- Holds one motor brush, feeds it current and presses it on the commutator with 1 to 2 N when new.
- Datum: shaft axis; Z from the housing's rear rim.
- Brush: moves along Y at X 0, Z 6.2. New, its back is at Y -7.8, 4 mm from the commutator; 3 mm can wear. Behind it stands a root 2.5 mm high: a neck 2.4 mm wide and 1.66 mm long, then a 2.64 mm head.
- Support: an insulating post at X 10.2, Y 0, 5.4 mm square, top at Z 9.4 with 0.6 mm rounded edges. A 2 mm rivet through its centre also clamps a terminal on top.
- Room: radius 15.4 mm, and X 14.9 at one flat; floor at Z 3.2.
- Current: 8 A; 84 A for a second.
- No beryllium alloys.
- 400,000 a year.

One strip can be spring, conductor and holder. Without beryllium copper, phosphor bronze is a common spring alloy that still conducts fairly well. A progressive die cuts and bends it from 0.25 mm stock.

The foot sits under the rivet and folds down the post's side, so it can't turn. From there the 5 mm wide arm runs out to X 14.1 and doubles back to the brush, which gives a 14 mm lever in little room.

These are the shapes as fitted. The die bends the arm 17° further in, for 4.1 mm of travel and an estimated 1.8 N. That puts 1.8 × 14.1 / 0.052 mm³, about 490 MPa, in the return bend, with little margin. Force drops by 0.44 N for each millimetre worn and passes 1 N at about 1.8 mm. At 3 mm about 0.5 N is left; a fourth millimetre would leave almost none and bring the leaf onto the commutator.

Two flaps, 2 mm wide and bent 65°, stand 2.32 mm apart. They bite on the 2.4 mm neck and catch behind the head. The die bends each flap only 60°, so that it leans 5° further in; the neck spreads it by 0.12 mm and it grips with about 4 N.

CAD program (CadQuery, mm):

```python
"""Brush leaf. A foot on the post, a sprung arm, and two flaps for the brush."""

import cadquery as cq
from math import cos, radians, sin, tan

COMM_D = 7.6
COMM_R = COMM_D / 2
CARRIER_TOP = 9.4
POST_X = 10.2
POST_W = 5.4
BRUSH_Z = 6.2
BRUSH_L = 4
ROOT_W = 2.4
ROOT_BITE = 0.04
LEAF_T, LEAF_W, LEAF_BEND, LEAF_KNEE, LEAF_TIP, FOOT_W, FOOT_BEND = 0.25, 5, 0.9, 20, 3.8, 4.6, 0.6
RETURN_X, RETURN_L, FLAP_W, FLAP_L, FLAP_SLIT, FLAP_ANGLE = 14.1, 2.6, 2, 1.1, 0.3, 65  # the leaf doubles back, and two sprung flaps grip the brush
LEAF_ROOT_Y, LEAF_PAD_Y = -(POST_W + LEAF_T) / 2, -(COMM_R + BRUSH_L + LEAF_T / 2)
PAD_X = RETURN_X - (LEAF_ROOT_Y - RETURN_L - LEAF_PAD_Y) / tan(radians(LEAF_KNEE))
FLAP_X = ROOT_W / 2 - ROOT_BITE + (LEAF_BEND + LEAF_T) * sin(radians(FLAP_ANGLE)) + FLAP_L * cos(radians(FLAP_ANGLE))
ROOT_HOLE = FLAP_W + 2 * FLAP_SLIT
RIVET_HOLE = 2.2


def strip(plane, points, radius):
    """Outline of the sheet along a centre line whose bends all turn the same way."""
    points = [cq.Vector(*p) for p in points]
    half = LEAF_T / 2

    def xy(v):
        return v.x, v.y

    # each bend: its centre, and the directions to the start, middle and end of its arc
    bends = []
    for before, corner, after in zip(points, points[1:], points[2:]):
        a, b = (before - corner).normalized(), (after - corner).normalized()
        inward = (a + b).normalized()
        angle = a.getAngle(b) / 2
        centre = corner + inward * (radius / sin(angle))
        reach = radius / tan(angle)
        start = (corner + a * reach - centre).normalized()
        end = (corner + b * reach - centre).normalized()
        bends.append((centre, start, inward * -1, end))
    first, last = bends[0][1] * half, bends[-1][3] * half

    # out along the outside of the bends, back along the inside
    outline = plane.moveTo(*xy(points[0] + first))
    for centre, start, middle, end in bends:
        r = radius + half
        outline = outline.lineTo(*xy(centre + start * r)).threePointArc(xy(centre + middle * r), xy(centre + end * r))
    outline = outline.lineTo(*xy(points[-1] + last)).lineTo(*xy(points[-1] - last))
    for centre, start, middle, end in reversed(bends):
        r = radius - half
        outline = outline.lineTo(*xy(centre + end * r)).threePointArc(xy(centre + middle * r), xy(centre + start * r))
    return outline.lineTo(*xy(points[0] - first)).close()


bend, top, heel = LEAF_BEND + LEAF_T / 2, CARRIER_TOP + LEAF_T / 2, POST_X + FOOT_W / 2

foot = strip(
    cq.Workplane("YZ", origin=(heel, 0, 0)),
    [(FOOT_W / 2, top), (LEAF_ROOT_Y, top), (LEAF_ROOT_Y, BRUSH_Z)],
    FOOT_BEND + LEAF_T / 2,
).extrude(-FOOT_W)

arm = strip(
    cq.Workplane("XY", origin=(0, 0, BRUSH_Z - LEAF_W / 2)),
    [
        (heel - FOOT_W, LEAF_ROOT_Y),
        (RETURN_X, LEAF_ROOT_Y),
        (RETURN_X, LEAF_ROOT_Y - RETURN_L),
        (PAD_X, LEAF_PAD_Y),
        (-LEAF_TIP, LEAF_PAD_Y),
    ],
    bend,
).extrude(LEAF_W)

rivet_hole = cq.Workplane("XY", origin=(POST_X, 0, top - LEAF_T)).circle(RIVET_HOLE / 2).extrude(2 * LEAF_T)
root_hole = cq.Workplane("XY", origin=(0, LEAF_PAD_Y, BRUSH_Z)).box(2 * FLAP_X, 2 * LEAF_T, ROOT_HOLE)
leaf = foot.union(arm).cut(rivet_hole).cut(root_hole)

# each flap starts inside the pad, a little way back from the edge of the hole
reach = bend * tan(radians(FLAP_ANGLE / 2))
corner_x = FLAP_X - reach
end_x = corner_x - (reach + FLAP_L) * cos(radians(FLAP_ANGLE))
end_y = LEAF_PAD_Y - (reach + FLAP_L) * sin(radians(FLAP_ANGLE))
for side in (1, -1):
    flap = strip(
        cq.Workplane("XY", origin=(0, 0, BRUSH_Z)),
        [(side * (FLAP_X + LEAF_T), LEAF_PAD_Y), (side * corner_x, LEAF_PAD_Y), (side * end_x, end_y)],
        bend,
    ).extrude(FLAP_W / 2, both=True)
    leaf = leaf.union(flap)

result = leaf
```
